Between a valve's soft packing and the springs that load it, this part passes on 2 kN evenly, and goes on doing so as the packing sinks by up to 1.5 mm. The packing, a PTFE ring of 18.8 x 24 mm, lies in a 24 mm bore with its top 2.5 mm below the bore's mouth; an 18.8 mm stem, which tapers to 18 mm from 0.5 mm below the mouth to 0.5 mm above it, turns through the middle and mustn't be scored, while a disc spring of 18.2 mm bore and 30 mm outside diameter presses from above and must stay clear of the body round the mouth. Steam may weep past at up to 180 °C, and 3,000 are needed a year.

A plain ring does this, turned from 304 bar, which stands the steam, and tumbled to take off its edges.

Its height comes from the packing's travel. The bore leaves 2.5 mm above the packing, and the packing may sink by 1.5 mm, so a 4 mm ring would still end level with the mouth when all the travel is used. That would clear the body but not the stem: level with the mouth the taper is still 18.4 mm thick, and the spring's inner edge, 18.2 mm across, would land on it 0.25 mm higher. Such a ring would pass on the load for only about 1.2 mm of the 1.5 mm. This one is therefore 5 mm high. At the end of the travel it still stands 1 mm out of the mouth, which keeps the spring about 0.5 mm above the taper.

The fits are unequal on purpose. Outside, 23.8 mm in the 24 mm bore leaves 0.1 mm a side, which centres the ring. Inside, a 19.6 mm bore leaves 0.4 mm a side round the stem. The ring therefore meets the body before it can touch the stem.

The 2 kN spreads over π/4 × (23.8² - 19.6²) = 143 mm², or 14 MPa, which is slight for steel.

The model, in build123d:

```python
"""Gland ring."""

from build123d import *

SHANK_D = 18.8
PACKING_D = 24
GLAND_H = 5  # keeps the spring above the stem's taper when the packing has sunk by 1.5


def turned(profile, plane=Plane.XY, mode=Mode.ADD):
    """Revolves (r, z) points about the plane's z. A third number is the radius of the arc to that point, + clockwise."""
    with BuildSketch(Plane.XZ) as section:
        with BuildLine():
            for a, b in zip(profile, [*profile[1:], profile[0][:2]]):
                RadiusArc(a[:2], b[:2], b[2]) if len(b) > 2 else Line(a[:2], b)
        make_face()
    add(plane.location * Solid.revolve(section.sketch.face(), 360, Axis.Z), mode=mode)


def tube(bore, d, start, end):
    return [(bore / 2, start), (d / 2, start), (d / 2, end), (bore / 2, end)]


GLAND_RING = (SHANK_D + 0.8, PACKING_D - 0.2, 0, GLAND_H)
profile = tube(*GLAND_RING)

with BuildPart() as part:
    turned(profile)

result = part.part
```
